Between the output bearing and the fixed tooth ring of a robot joint's gear there is a gap that must be bridged and kept grease-tight. Taking the bearing's rear face as zero, the tooth ring starts at 22.5 mm. Both are 70 mm across; the last 3 mm of the bearing and the first 3.5 mm of the tooth ring are free for centring. A flexible cup 50 mm across turns inside and needs 1 mm all round. Twelve M3 screws on a 62 mm circle, every 30°, clamp the whole stack with 3 kN each, and two more pass at 15 and 195°. The joint's 107 N m peak goes through the stack, which slides into an 85 mm bore past lugs that reach in to radius 37.3 mm. Yearly need: 1,200.

This is a spacer that must keep two 70 mm parts on one axis and pass torque by friction. Twelve screws give 12 × 3 kN × 0.12 × 31 mm = 134 N m, above the 107 N m peak, so it needs no keys.

I turn it from 6061-T6. The clamping force spreads over some 1,500 mm² at the end faces, only 24 MPa. Flat end faces 22.5 mm apart take a film of sealant.

The bore is 53.2 mm, which leaves 1.6 mm round the cup and 2.7 mm of wall inside the 3.4 mm screw holes. Thin skirts, 2 mm thick, reach 3 mm over the bearing and 3.5 mm over the tooth ring to centre them. The outside is then 74 mm, which passes the lugs with 0.3 mm to spare.

The part in CadQuery (millimetres):

```python
"""Large gear case. The bearing's rear face is at Z = 16, and the tooth ring lies toward +Z."""

import cadquery as cq

LEAD = 0.4  # lead-in chamfers
FRONT_WALL = 6
PILOT_DEPTH = 3
OUTER_RING_WIDTH = 10
INNER_RING_TO = 17
CARRIER_WALL = 2
CLEAR = {2.5: 2.9, 3: 3.4, 4: 4.5, 5: 5.5, 6: 6.6}


class Size:
    """One size of joint. Z runs from the housing's front face toward the cap, and the branch points along X."""

    def __init__(self, gear, gear_od, gear_pcd, gear_screws, spline_width, cup_length):
        self.gear_od = gear_od
        self.gear_pcd = gear_pcd
        self.gear_screws = gear_screws
        self.spline_width = spline_width
        self.gear_r = gear * 1.27  # pitch radius: the frame size is in tenths of an inch
        self.case_r = gear_od / 2 + CARRIER_WALL
        self.spline_to = INNER_RING_TO + cup_length
        self.spline_from = self.spline_to - spline_width


LARGE = Size(gear=20, gear_od=70, gear_pcd=62, gear_screws=12, spline_width=7.5, cup_length=29)


def spline_pilot(s):
    """Gear case and motor carrier each centre on half of the circular spline's width."""
    return s.spline_width / 2 - 0.25


def gear_case(s):
    """Walls the grease room. The faces of bearing, case, circular spline and carrier are closed with a film of flange sealant."""
    seat, bore, low, high = s.gear_od / 2, s.gear_r + 1.2, FRONT_WALL + OUTER_RING_WIDTH, s.spline_from
    body = (
        cq.Workplane("XZ")
        .polyline([
            (bore, low), (seat, low), (seat, low - PILOT_DEPTH), (s.case_r, low - PILOT_DEPTH),
            (s.case_r, high + spline_pilot(s)), (seat, high + spline_pilot(s)), (seat, high), (bore, high),
        ])
        .close()
        .revolve(360, (0, 0, 0), (0, 1, 0))
        .faces("<Z or >Z").edges().chamfer(LEAD)
    )
    bolt_holes = (
        cq.Workplane("XY", origin=(0, 0, low))
        .polarArray(s.gear_pcd / 2, 0, 360, s.gear_screws).circle(CLEAR[3] / 2)
        .polarArray(s.gear_pcd / 2, 180 / s.gear_screws, 360, 2).circle(CLEAR[3] / 2)
        .extrude(high - low)
    )
    return body.cut(bolt_holes)


s = LARGE

result = gear_case(s)
```
